Glue drips onto the table guide of a benchtop dispensing robot, and this cover has to keep it off the rails and belt; heights count from the rail seats and widths from the centre line. It hangs between two end plates 584 mm apart with nothing to rest on in between, above a saddle that is 49 mm to each side and 19 mm high and an axle end near the front at 21.7 mm, and below a table whose underside passes at 27 mm. The saddle's arms leave on both sides between heights 6.5 and 11.3 and rise again from 58.5 mm outward, a user may lean on the cover with 50 N, and 300 are needed a year.

Only 5.3 mm of height is free between the axle's end and the table, so the top is 2 mm thick, from 22 to 24 mm. A flat sheet that thin would sag over 584 mm. I extrude the cover in 6063 with a thick corner along each edge and a skirt down to 12 mm.

The corners stiffen the span. With a second moment of about 2,760 mm⁴ the cover sags 0.07 mm under its own weight, and 50 N in the middle presses it down 1.1 mm. That is more than the skirts' gap over the saddle's arms, so leaning on the cover there makes them touch. I accept this with the table at rest.

The same corners hold an M3 thread at each end for the end plates, so no screw pierces the top. The skirts end 0.7 mm above the arms and make the drip edge. At 115 mm overall width, the cover clears the rising arms by 1 mm each side.

CAD program (build123d, mm):

```python
"""Y cover."""

from build123d import *

PX = (1, 0, 0)
NX = (-1, 0, 0)
PZ = (0, 0, 1)
CUT = Mode.SUBTRACT
PITCH = {3: 0.5, 4: 0.7, 5: 0.8, 6: 1, 12: 1.75}
CORE = {3: 2.5, 4: 3.3, 5: 4.2, 6: 5, 12: 10.2}
SEAT_T = 5
Y_HOME, Y_HALF, Y_L, Y_H, Y_END_T = 51, 57.5, 590, 29, 3
Y_COVER_PORTS = (53.5, 19.5)


def at(point, axis=PZ, x_dir=None):
    """A place whose z points along axis."""
    return Plane(origin=point, x_dir=x_dir, z_dir=axis).location


def both(v, centre=0):
    return centre - v, centre + v


def y_end_seats(ports):
    return [at((u - Y_HOME, v, ports[1]), axis) for u, axis in ((0, NX), (Y_L, PX)) for v in both(ports[0])]


def rod(d, zs, places=(Pos(),), mode=Mode.ADD):
    with Locations(*[p * Pos(0, 0, sum(zs) / 2) for p in places]):
        Cylinder(d / 2, abs(zs[1] - zs[0]), mode=mode)


def outline(corners):
    """A sketch through corners (x, y) or (x, y, radius)."""
    with BuildSketch() as shape:
        Polygon(*[c[:2] for c in corners], align=None)
        for c in corners:
            if len(c) > 2:
                fillet(shape.vertices().sort_by_distance((*c[:2], 0))[0], c[2])
    return shape.sketch if shape.sketch.faces()[0].normal_at().Z > 0 else Sketch([-shape.sketch.faces()[0]])


def symmetric(corners):
    """The corners of one half, then their images across x = 0."""
    return [*corners, *[(-c[0], *c[1:]) for c in reversed(corners) if c[0]]]


def tapped(seats, size, start, depth, through=False):
    """Threads that begin start below the seats; a blind one is drilled three pitches deeper."""
    rod(size, (-start - depth, -start), seats, CUT)
    if not through:
        rod(CORE[size], (-start - depth - 3 * PITCH[size], -start - depth), seats, CUT)


def y_cover_section():
    top = Y_H - SEAT_T
    return outline(symmetric([(Y_HALF, top, 0.8), (Y_HALF, 12), (Y_HALF - 3, 12), (Y_HALF - 3, 15.5), (Y_HALF - 7.5, 16.5, 1), (Y_HALF - 7.5, top - 2)]))


with BuildPart() as cover:
    extrude(Plane.YZ.offset(Y_END_T - Y_HOME) * y_cover_section(), Y_L - 2 * Y_END_T)
    tapped(y_end_seats(Y_COVER_PORTS), 3, Y_END_T, 8)

result = cover.part
```
